When a robot's rising head is parked, liquid from wiping or from a leak must not run into the body through the opening that the mast passes. A seal between head and body shuts that way. 300 a year.

All sizes are from the mast's upright axis, in mm.

- Body top: flat plastic, with a round opening of 82 radius. Four screw heads, 2.2 high, stand on it at 98.2 to 105.8 radius.
- Head underside: flat out to 112 radius. Parked, it stands 4 above the body top. It comes straight down and doesn't turn.
- Drain holes in the head let leaks out at 108.5 to 112.5 radius. They must drip outside the seal.
- A pressure-sensitive mat on the body starts at 121 radius.
- The lift can press down with about 140 N in all, the head's weight included.
- The seal stays on the body when the head rises, and meets peroxide mist, wiping liquid and, from close by, the UV-C light of the lamps on the mast.

A 4 mm gap between two flat faces, closed by a straight downward move, calls for a simple flat ring. Self-adhesive foam is soft enough for the lift's small force and sticks to the body top without screws. A steel-rule die cuts it in one stroke. The foam must be closed-cell, or liquid soaks through it. Black EPDM stands the peroxide and lasts better under UV-C than most foams; the light still ages its surface, so the ring is replaced once it cracks.

The ring is 6 mm thick, so the parked head squeezes it by a third. That takes up unevenness in two plastic covers.

Its inner radius is 85 mm, 3 mm back from the opening's edge. The outer radius is 96 mm, which clears the screw heads by 2.2 mm and leaves 12.5 mm to the drain holes, so leaks drip outside it. The 11 mm width keeps the area to π × (96² − 85²) = 6,255 mm². With 140 N the lift can press it with 22 kPa, so the foam must be a soft grade that gives by a third below that.

CAD program (build123d, mm):

```python
"""Head seal."""

import math
from build123d import *

SEAL_R, SEAL_T = (85, 96), 6  # squeezed by a third when the head is down


def path(corners, inset=0, closed=False):
    """Edges through corners (x, y), (x, y, radius) or (x, y, -chamfer), moved by inset to the left of their run."""
    points, last = [Vector(c[0], c[1]) for c in corners], len(corners) - 1
    stations, edges = [], []
    for k, point in enumerate(points):
        come = (point - points[k - 1]).normalized() if k or closed else None
        go = (points[(k + 1) % len(points)] - point).normalized() if k < last or closed else come
        come = go if come is None else come
        bend = math.atan2(come.cross(go).Z, come.dot(go))
        left = Vector(-come.Y - go.Y, come.X + go.X).normalized()
        point, size = point + left * (inset / math.cos(bend / 2)), (*corners[k], 0)[2]
        radius = size - math.copysign(1, bend) * inset if size > 0 else 0
        cut = radius * math.tan(abs(bend) / 2) if size > 0 else -size
        crown = point + left * math.copysign(radius * (1 / math.cos(bend / 2) - 1), bend)
        stations.append((point - come * cut, crown if radius else None, point + go * cut))
    for k, (start, crown, end) in enumerate(stations):
        if (end - start).length > 1e-6:
            edges.append(Edge.make_line(start, end) if crown is None else Edge.make_three_point_arc(start, crown, end))
        if k < last or closed:
            edges.append(Edge.make_line(end, stations[(k + 1) % len(stations)][0]))
    return edges


def outline(corners, plane=Plane.XY, inset=0):
    """A face inside the corners, which run anticlockwise."""
    return plane * Face(Wire(path(corners, inset, closed=True)))


def half_section(corners):
    """Half the section of a round piece, in (radius, z)."""
    return outline(corners, Plane.XZ)


def round_bar(d, z0, z1, bore=0):
    with BuildPart() as bar:
        revolve(half_section([(bore / 2, z0), (d / 2, z0), (d / 2, z1), (bore / 2, z1)]), Axis.Z)
    return bar.part


with BuildPart() as seal:
    add(round_bar(2 * SEAL_R[1], 0, SEAL_T, 2 * SEAL_R[0]))

result = seal.part
```
